Close the outer end of a small uncrewed aeroplane's right wing with a streamlined cap. The wing ends square, 1,560 mm from its root. There its section reaches 122 mm forward and 66 mm aft of the hinge line, is 25 mm thick and 17 mm at the hinge line, and ends in a 1.2 mm trailing edge drooped by 3.5 mm. The skins are 0.8 mm above and 1.1 mm below, joined inside the nose by a thin tape that stops 8 mm short of the end; a wooden spar between them stops 6 mm short of it. Behind the hinge line the wing ends in a wooden block, flush with the end, whose tongue reaches 3.5 mm ahead of the hinge line between the skins. The cap may add up to 70 mm of span. It meets rain, sun and now and then the grass or a van door. Twelve a year.

The cap is curved in every direction and only twelve are wanted, so it is sintered in PA12, which dents rather than cracks, and painted.

It adds 60 mm of span. The outline shrinks slowly at first and then quickly: at 42 mm out the section still has 78% of its thickness, and at the end 20%. The trailing edge stays nearly straight, and the nose sweeps back to meet it.

A 6 mm spigot enters the wing between the skins and gives them a glued lap. It is set deeper at the nose, where the skins meet, and stops 4 mm ahead of the hinge line, 0.5 mm short of the wooden block's tongue. A tape laid too long must be cut back before the cap goes on: it is 0.3 mm thick, and the spigot leaves only 0.15 mm under the upper skin.

Mass out here costs roll response, so ahead of the hinge line the cap is hollow for its first 42 mm, with walls of 2.5 mm at the wing thinning to 1.5 mm above and below. The hollow opens through the spigot, which lets the powder out. The last 18 mm and everything behind the hinge line are solid, and these are the parts that get knocked.

The part in CadQuery (millimetres):

```python
"""Right wing tip."""

import math
import cadquery as cq

BOND = 0.15  # epoxy line
GAP = 0.5  # between the spigot and the tongue of the wooden block behind it
PRINT_WALL = 1.5
LENGTH, THICK = 122, 25  # nose to hinge line, thickness
SPAN, BACK, CAMBER, CHORD, DROOP = 1560, 17, 0.015, 66, 3.5
SEATS = (1.55, 0.95, 1.5)  # depth of the frame at the nose, above, and below, where it is bedded in thickened epoxy
SPIGOT = 6
EDGE = 1.2
REAR_SPAR = (-11.5, -3.5)
WING_TIP_ROWS = ((0, 1, 1, 1), (22, 0.94, 0.94, 0.99), (42, 0.82, 0.78, 0.96), (54, 0.66, 0.52, 0.92), (60, 0.45, 0.2, 0.86))  # x, shares of nose, thickness, tail
SIDES = (1, -1)  # above, below


def foil_point(s, side, length, thick, back, camber):
    """At the share s of the way from the nose to the hinge line: a NACA four-digit section, faired to the thickness back."""
    naca = lambda c: 5 * (0.2969 * math.sqrt(c) - 0.126 * c - 0.3516 * c ** 2 + 0.2843 * c ** 3 - 0.1015 * c ** 4)
    half = thick * naca(0.76 * s) + (back / 2 - thick * naca(0.76)) * s ** 3
    return cq.Vector(-length * (1 - s), side * half + 4 * camber * length * s * (1 - s))


def foil(x, shape, depths=(0, 0, 0), tail=0.0, stop=0.0):
    """The section at x, at three depths under the skin (nose, above, below). It ends at y = stop, or runs on by tail to a trailing edge."""
    count, sides, front = 14, [], depths[0]
    for side, depth in zip(SIDES, depths[1:]):
        points = [cq.Vector(front - shape[0], 0)]
        for k in range(1, count + 1):
            before, here, after = (foil_point((k / count + d) ** 2, side, *shape) for d in (-0.001, 0, 0.001))
            run = (after - before).normalized()
            inward = cq.Vector(run.y, -run.x) * side
            points.append(here + inward * (front + (depth - front) * min(k / 3, 1)))
        points[-1] += run * ((stop - points[-1].x) / run.x)
        sides.append(points)
    nose = sides[0][::-1] + sides[1][1:]
    section = cq.Workplane("YZ", origin=(x, 0, 0)).spline(nose, parameters=list(range(len(nose))))
    if tail:
        section = section.lineTo(tail, -EDGE / 2 - DROOP).lineTo(tail, EDGE / 2 - DROOP)
    return section.close()


def inside(shape, wall):
    """The hollow of a printed aerofoil."""
    length, thick, back, camber = shape
    return length - 3 * wall, thick - 2 * wall, back - 2 * wall, camber


def tip(rows):
    start, spigot_end = SPAN + BOND, REAR_SPAR[1] - GAP
    shapes = [(x, (LENGTH * nose, THICK * full, BACK * full, CAMBER), CHORD * tail) for x, nose, full, tail in rows]
    cap = cq.Solid.makeLoft([foil(start + x, shape, tail=tail).val() for x, shape, tail in shapes])
    spigot = foil(SPAN - SPIGOT, shapes[0][1], SEATS, stop=spigot_end).extrude(SPIGOT + 1)
    hollow = cq.Solid.makeLoft(
        [
            foil(start + x, inside(shape, PRINT_WALL if x > 0 else max(SEATS) + 1), stop=spigot_end - PRINT_WALL).val()
            for x, shape, _ in [(-SPIGOT - 1, *shapes[0][1:]), *shapes[:3]]
        ],
        True,
    )
    return cq.Workplane(obj=cap).union(spigot).cut(cq.Workplane(obj=hollow))


result = tip(WING_TIP_ROWS).mirror("YZ")
```
